- Side panel of a tilting toy platform; two each, 60,000 a year.
- Datum: the platform's pivot; u forward, v up, in mm.
- Pivot: a flat pin of 6 × 4 mm section turns at (0, 0).
- A peg, 6.2 mm across here, slides along v = 0 from u −84.1 to −60.8. The panel must stop it at −60.8, where it pushes forward with 20 N.
- Deck, 2.5 mm thick, underside at v 8.3: slots 15 long at u 6 and 21 long at u −72.5.
- A second floor, 2.5 mm thick, underside at v 14.5, rests on this panel: slot 15 long at u −72.5. The catapult's slider passes over the tab there, its underside at v 22.
- Front plate, 2.5 mm thick, rear face at u 11, top edge at v 1.5, lower edge at v −25.5: slot 15 high at v −14.5, with a 2.2 mm bridge at v −12.5.
- All slots suit 2.5 mm board; their sizes are nominal, with 0.2 mm of play added. No glue or tools; indoor use.

The slots call for 2.5 mm board, and every interface lies in one plane, so the panel is laser-cut MDF.

The peg's track is 7 mm wide. Its front end sits exactly where the peg must stop, and its rear end leaves about 3 mm spare, so only one end acts as a stop. The panel keeps 4.8 mm of board above the track and 6 mm below. The pivot hole is 7.6 mm, for pin corners that span 7.2 mm.

A 21 mm riser passes up through the deck and carries the second floor on its shoulders. One piece thus locates both levels. Its 15 mm tab, and those into the deck and the front plate, are notched for rubber rings.

Toward the front the panel deepens to v −25, so that it backs the front plate over its height.

Four arrows are cut through between track and pivot.

CAD program (FreeCAD, mm):

```python
"""Cheek."""

import math
import FreeCAD as App
import Part
from FreeCAD import Vector

THIN = 2.5
PLAY = 0.2  # a slot is this much larger than its tab
RING_HIGH = 2.0
NOTCH, TAB_HEAD, TAB_ROUND = 0.8, 2.5, 1.5
SHORT_TAB = 15.0
TAB_GAP = 2.2
PIN_HOLE = 7.6


class Tab:
    def __init__(self, x, y, way, wide, split=None, head=TAB_HEAD, notch=NOTCH, through=THIN):
        self.x, self.y, self.way, self.wide = x, y, way, wide
        self.split, self.head, self.notch, self.through = split, head, notch, through


RIGHT = 0
UP = 90
BASE_TOP = 14.5
BASE_MID = BASE_TOP - THIN / 2
AXIS_Z = 26.0
HAND_FILL = 21.0
AXLE_X = -123.0
LIFT_UP = HAND_FILL
LONG_LOWER, LONG_UPPER, SHORT_LOWER, SHORT_UPPER = 94.5, 29.0, 63.5, 59.5
PEG_D = 6.5
PEG_HOLE = 7.0
PEG_DRAFT = 0.15
DECK_UNDER = 8.3
CHEEK_REAR = -95.5
CHEEK_UNDER = -9.5
CHEEK_NOSE = 17.0
CHEEK_CHIN = -25.0
TRACK_REAR = -87.0
ARROWS, ARROW_FROM, ARROW_PITCH, ARROW_TIP, ARROW_TAIL, ARROW_BARB, ARROW_LINE = 4, -48.0, 10.2, 3.8, -6.0, 5.6, 1.8
FRONT_U = 11.0
FRONT_TOP = 1.5
FRONT_TAB = Tab(FRONT_U, -14.5, RIGHT, SHORT_TAB, -2.0)
CHEEK_TAB = Tab(6.0, DECK_UNDER, UP, SHORT_TAB)
FLOOR_UNDER = 14.5
RISER_LONG = 21.0
RISER_TAB = Tab(-72.5, FLOOR_UNDER, UP, SHORT_TAB, head=2.0)


def polar(length, degrees):
    return Vector(length * math.cos(math.radians(degrees)), length * math.sin(math.radians(degrees)), 0)


def heading(v):
    return math.degrees(math.atan2(v.y, v.x))


def scissor(lift):
    """Side view of the scissor lift under the platform, with its driven axle at AXLE_X + lift; points are measured on the toy's base, not from the platform's pivot."""
    nose, axle = Vector(0, BASE_MID, 0), Vector(AXLE_X + lift, AXIS_Z, 0)
    span = (axle - nose).Length
    long = heading(axle - nose) - math.degrees(math.acos((LONG_LOWER**2 + span**2 - SHORT_LOWER**2) / (2 * LONG_LOWER * span)))
    crossing, peg = nose + polar(LONG_LOWER, long), nose + polar(LONG_LOWER + LONG_UPPER, long)
    short = heading(crossing - axle)
    pivot = crossing + polar(SHORT_UPPER, short)
    return pivot, peg


pivot, peg = scissor(LIFT_UP)
TRACK_FRONT = -(pivot - peg).Length - (PEG_HOLE - PEG_D) / 2 - PEG_DRAFT


def root_of(tab):
    return App.Placement(Vector(tab.x, tab.y, 0), App.Rotation(Vector(0, 0, 1), tab.way - UP))


def plate(edges):
    """A sheet of the part's thickness from a closed profile at z = -THIN / 2."""
    return Part.Face(Part.Wire(edges)).extrude(Vector(0, 0, THIN))


def outline(*corners):
    """A polygonal plate; a third number rounds that corner."""
    points = [Vector(c[0], c[1], -THIN / 2) for c in corners]
    bends = []
    for i, corner in enumerate(corners):
        here = points[i]
        if len(corner) == 3:
            radius = corner[2]
            back = (points[i - 1] - here).normalize()
            onward = (points[(i + 1) % len(points)] - here).normalize()
            half = back.getAngle(onward) / 2
            reach = radius / math.tan(half)
            middle = here + (back + onward).normalize() * (radius / math.sin(half) - radius)
            bends.append((here + back * reach, middle, here + onward * reach))
        else:
            bends.append((here,))
    edges = []
    for i, bend in enumerate(bends):
        if len(bend) == 3:
            edges.append(Part.Arc(*bend).toShape())
        edges.append(Part.LineSegment(bend[-1], bends[(i + 1) % len(bends)][0]).toShape())
    return plate(edges)


def about_y(*half):
    return outline(*half, *[(-c[0], *c[1:]) for c in reversed(half) if c[0]])


def add_tabs(shape, *tabs):
    """Tabs with a notch on each edge for their ring."""
    for tab in tabs:
        half, neck, low = tab.wide / 2, tab.wide / 2 - tab.notch, tab.through
        high, tip = low + RING_HIGH, low + RING_HIGH + tab.head
        body = about_y((half, -1), (half, low), (neck, low), (neck, high), (half, high), (half, tip, TAB_ROUND))
        shape = shape.fuse(body.transformed(root_of(tab).toMatrix())).removeSplitter()
        if tab.split is not None:
            gap = TAB_GAP / 2
            split = about_y((gap, 0), (gap, tip - 0.8), (gap + 0.8, tip), (gap + 0.8, tip + 1))
            place = root_of(tab) * App.Placement(Vector(tab.split, 0, 0), App.Rotation())
            shape = shape.cut(split.transformed(place.toMatrix()))
    return shape


def slot(x0, x1, d):
    """A round-ended slot along x, between the centres of its ends."""
    r, z = d / 2, -THIN / 2
    return plate([
        Part.LineSegment(Vector(x0, -r, z), Vector(x1, -r, z)).toShape(),
        Part.Arc(Vector(x1, -r, z), Vector(x1 + r, 0, z), Vector(x1, r, z)).toShape(),
        Part.LineSegment(Vector(x1, r, z), Vector(x0, r, z)).toShape(),
        Part.Arc(Vector(x0, r, z), Vector(x0 - r, 0, z), Vector(x0, -r, z)).toShape(),
    ])


end_r = (DECK_UNDER - CHEEK_UNDER) / 2 - 0.1
riser_rear, riser_front = RISER_TAB.x - RISER_LONG / 2, RISER_TAB.x + RISER_LONG / 2
cheek = outline((CHEEK_REAR, CHEEK_UNDER, end_r), (-12, CHEEK_UNDER, 4), (5.5, CHEEK_CHIN, 3), (FRONT_U, CHEEK_CHIN, 1), (FRONT_U, FRONT_TOP + PLAY),
                (CHEEK_NOSE, FRONT_TOP + PLAY, 1.5), (CHEEK_NOSE, DECK_UNDER, 1.5), (riser_front, DECK_UNDER), (riser_front, FLOOR_UNDER, 1.2),
                (riser_rear, FLOOR_UNDER, 1.2), (riser_rear, DECK_UNDER), (CHEEK_REAR, DECK_UNDER, end_r))
cheek = add_tabs(cheek, CHEEK_TAB, RISER_TAB, FRONT_TAB)
cheek = cheek.cut(Part.makeCylinder(PIN_HOLE / 2, THIN, Vector(0, 0, -THIN / 2)))
cheek = cheek.cut(slot(TRACK_REAR, TRACK_FRONT, PEG_HOLE))
for k in range(ARROWS):
    x = ARROW_FROM + k * ARROW_PITCH
    for turn in (-38, 38):
        barb = Part.makeBox(ARROW_LINE, ARROW_BARB, THIN, Vector(0 if turn < 0 else -ARROW_LINE, -ARROW_BARB, -THIN / 2))
        barb.rotate(Vector(0, 0, 0), Vector(0, 0, 1), turn)
        barb.translate(Vector(x, ARROW_TIP, 0))
        cheek = cheek.cut(barb)
    cheek = cheek.cut(Part.makeBox(ARROW_LINE, ARROW_TIP - ARROW_LINE - ARROW_TAIL, THIN, Vector(x - ARROW_LINE / 2, ARROW_TAIL, -THIN / 2)))

result = cheek.removeSplitter()
Part.show(result)
```
